- Holds a wireless charging receiver under the floor of a small tracked robot. 300 a year.
- Datum: desk under the robot's middle; x across, y rearward, z up, mm.
- Coil 30 in diameter on a 31 mm ferrite, 1.2 thick together, centred at x 0, y 0. Its underside may be at z 2.5 at most. A rectifier, 24 x 10 x 1.2, lies in front of it from y -15.5. Coil and rectifier are glued down to this part.
- The robot drives with this part in place, so the desk must stay clear.
- Hull floor: flat at z 5, 38.4 wide. It has a round seat, 5.2 across, at (-15.5, -18.6) and a slotted one at (15.5, 18.6), both 1.2 deep with a 1.6 mm hole for a 2 mm screw.
- Two wires rise through the floor at x 12.6 to 18.3, y -17.1.
- Hull screws at x ±16.2, y ±11 must be reached from below, through 4.4 mm.

Height decides everything here. Between the desk and a coil at 2.5 mm there is room for a floor and a running gap. I take 0.5 mm for the floor, which leaves 2.0 mm clear. A thicker floor would eat straight into that gap.

I print the tray in ABS, floor down, in 0.1 mm layers, so that the thin floor still has five of them. The tray is 3 mm thick in all, with a pocket 2.5 mm deep shaped round ferrite, rectifier and wires. The lower edge is chamfered by 1 mm, so the curled edge of a sheet of paper slides under it.

Two 5 mm spigots, 1 mm high, enter the hull's seats and place the tray; the screws run through them with sunk heads, so nothing hangs below the floor. Four notches, open to the sides, let a driver reach the hull's screws with the tray in place. They leave 1.7 mm of wall to the ferrite's pocket.

CAD program (build123d, mm):

```python
"""Coil tray. Carries the charging receiver under the hull's floor, near the pad and away from the cell."""

import math
from build123d import *

FIT = 0.2  # play a side round ferrite and rectifier
SINK_D = 4.4
SUNK_HEAD, SPIGOT_H = 4, 1
BOSS_D = 5
HULL_W = 41
KEEL = 1.3
FLOOR_Z = 5
HULL_SCREW_X = 16.2
HULL_SCREW_Y = 11
FERRITE_D = 31
RECTIFIER_W = 24
RECTIFIER_L = 10
COIL_Z, TRAY_FLOOR = 2.5, 0.5  # Qi: a receiver's coil lies 2.5 above the charging pad at most
TRAY_FRONT, TRAY_REAR, TRAY_R, TRAY_EDGE, TRAY_SCREW_X, TRAY_SCREW_Y, TRAY_SINK = -28.5, 23, 3, 1, 15.5, 18.6, 0.2
TRAY_CLEAR = 2.6
RISER_X = 16
COIL_LEAD_Y = -17.1
LEAD_SLOT_W = 4.2
TRAY_Z, RECTIFIER_Y = COIL_Z - TRAY_FLOOR, -FERRITE_D / 2
LOW = (Align.CENTER, Align.CENTER, Align.MIN)
CUT = Mode.SUBTRACT
SIDES = (1, -1)
HULL_SCREWS = [(sx * HULL_SCREW_X, sy * HULL_SCREW_Y) for sx in SIDES for sy in SIDES]
TRAY_SCREWS = [(s * TRAY_SCREW_X, s * TRAY_SCREW_Y) for s in SIDES]


def rod(d, start, way, length, mode=Mode.ADD):
    """A boss or a hole that runs from a point along a direction."""
    with Locations(Plane(start, z_dir=way)):
        Cylinder(d / 2, length, align=LOW, mode=mode)


def funnel(d_wide, d_narrow, start, way):
    """A countersink or lead-in of 90 degrees."""
    with Locations(Plane(start, z_dir=way)):
        Cone(d_wide / 2, d_narrow / 2, (d_wide - d_narrow) / 2, align=LOW, mode=CUT)


with BuildPart() as tray:
    with BuildSketch(Plane.XY.offset(TRAY_Z)):
        with Locations((0, TRAY_FRONT)):
            RectangleRounded(HULL_W - 2 * KEEL, TRAY_REAR - TRAY_FRONT, TRAY_R, align=(Align.CENTER, Align.MIN))
    extrude(amount=FLOOR_Z - TRAY_Z)
    chamfer(tray.edges().group_by(Axis.Z)[0], TRAY_EDGE)
    with BuildSketch(Plane.XY.offset(TRAY_Z)):  # notches let the hull's screws and their driver pass
        with Locations(*[(x + math.copysign(SINK_D / 2, x), y) for x, y in HULL_SCREWS]):
            SlotOverall(2 * SINK_D, SINK_D)
    extrude(amount=FLOOR_Z - TRAY_Z, mode=CUT)
    with BuildSketch(Plane.XY.offset(COIL_Z)):  # pocket for coil, rectifier and lead
        Circle(FERRITE_D / 2 + FIT)
        with Locations((0, RECTIFIER_Y - RECTIFIER_L - FIT)):
            Rectangle(RECTIFIER_W + 2 * FIT, RECTIFIER_L + FERRITE_D / 2, align=(Align.CENTER, Align.MIN))
        with Locations((0, COIL_LEAD_Y)):
            Rectangle(RISER_X + 0.6, LEAD_SLOT_W, align=(Align.MIN, Align.CENTER))
    extrude(amount=FLOOR_Z - COIL_Z, mode=CUT)
    for x, y in TRAY_SCREWS:
        rod(BOSS_D, (x, y, FLOOR_Z), (0, 0, 1), SPIGOT_H)
    chamfer(tray.edges().group_by(Axis.Z)[-1], 0.3)
    for x, y in TRAY_SCREWS:
        rod(TRAY_CLEAR, (x, y, TRAY_Z), (0, 0, 1), FLOOR_Z + SPIGOT_H - TRAY_Z, CUT)
        funnel(SUNK_HEAD + 2 * TRAY_SINK, TRAY_CLEAR, (x, y, TRAY_Z), (0, 0, 1))

result = tray.part
```
